This seal keeps rain and hose water out of a robot's hull, between the painted steel deck and a flat aluminium lid 3 mm thick. We need 150 a year.

Take the centre of the deck's opening as datum. The opening is 854 mm long and 416 mm wide, with 20 mm corner radii. The flat lid covers 470 mm forward, 475 mm rearward and 244 mm to each side. The deck bends down at its rear edge, 470 mm back, with a 4 mm outside radius. At its front edge, 470 mm forward, it slopes down by 32 degrees, with the same radius.

Sixteen M6 screws hold the lid. Twelve are at 89, 267 and 445 mm forward and rearward, 224 mm to each side. Four more are at 445 mm forward and rearward, 75 mm to each side. Each enters a closed-end nut, so that no water gets into the hull through it. Its sealed 13 mm round head stands 2 mm above the deck, and the lid seats on these heads.

The lid comes off for service, so the seal must recover.

The nut heads fix the closed gap at 2 mm, so the seal's thickness decides the squeeze. I use closed-cell EPDM foam 3 mm thick: it closes by a third, doesn't soak up water and recovers when the lid comes off. Tightening the screws further can't crush it, because the lid is then on metal.

It is knife-cut from sheet as one frame, without joints that could leak. The inside matches the 854 x 416 mm opening and its 20 mm corners. The outside is 934 x 488 mm, and stops 4 mm short of the deck's rear edge and 2 mm short of its front edge to stay off the bends.

Sixteen 14 mm holes clear the 13 mm heads by 0.5 mm all round, so no foam is trapped under the lid's seats. At least 9 mm of foam remains between any hole and the opening, which keeps the seal line unbroken inside the screws.

The part in OpenSCAD (millimetres):

```openscad
// Lid gasket, at its free thickness. X runs rearward and Z up from the deck; the centre of the deck's opening is at X = -475, Y = 0.

$fn = 96;

SIDES = [-1, 1];  // left, right
RIVET_NUT_HEAD = 13;
HULL_Y = 245;
GAP = 2;
GASKET_T = 3;  // the covers seat on the rivet nuts' heads, which leaves the foam squeezed by a third
COVER_T = 3;
REAR_X = -(GAP + COVER_T);
BROW_X = -945;
COVER_Y = HULL_Y - 1;
WINDOW_Y = 208;
SCREW_Y = 224;
LID_WINDOW = [-902, -48];
LID_ROWS = [for (k = [0:5]) -30 - 178 * k];
LID_SCREWS = concat(
    [for (x = LID_ROWS, s = SIDES) [x, s * SCREW_Y]],
    [for (x = [LID_ROWS[0], LID_ROWS[5]], s = SIDES) [x, s * SCREW_Y / 3]]
);

span = [BROW_X + 2, REAR_X - 4];

module rounded_rectangle(span, half_y, r) {
    translate([span[0] + r, -half_y + r])
        offset(r = r)
            square([span[1] - span[0] - 2 * r, 2 * (half_y - r)]);
}

// The opening under a cover.
module window(span) {
    rounded_rectangle(span, WINDOW_Y, 20);
}

module cover_sketch(span, screws, hole) {
    difference() {
        rounded_rectangle(span, COVER_Y, 4);
        for (p = screws)
            translate(p) circle(d = hole);
    }
}

linear_extrude(height = GASKET_T)
    difference() {
        cover_sketch(span, LID_SCREWS, RIVET_NUT_HEAD + 1);
        window(LID_WINDOW);
    }
```
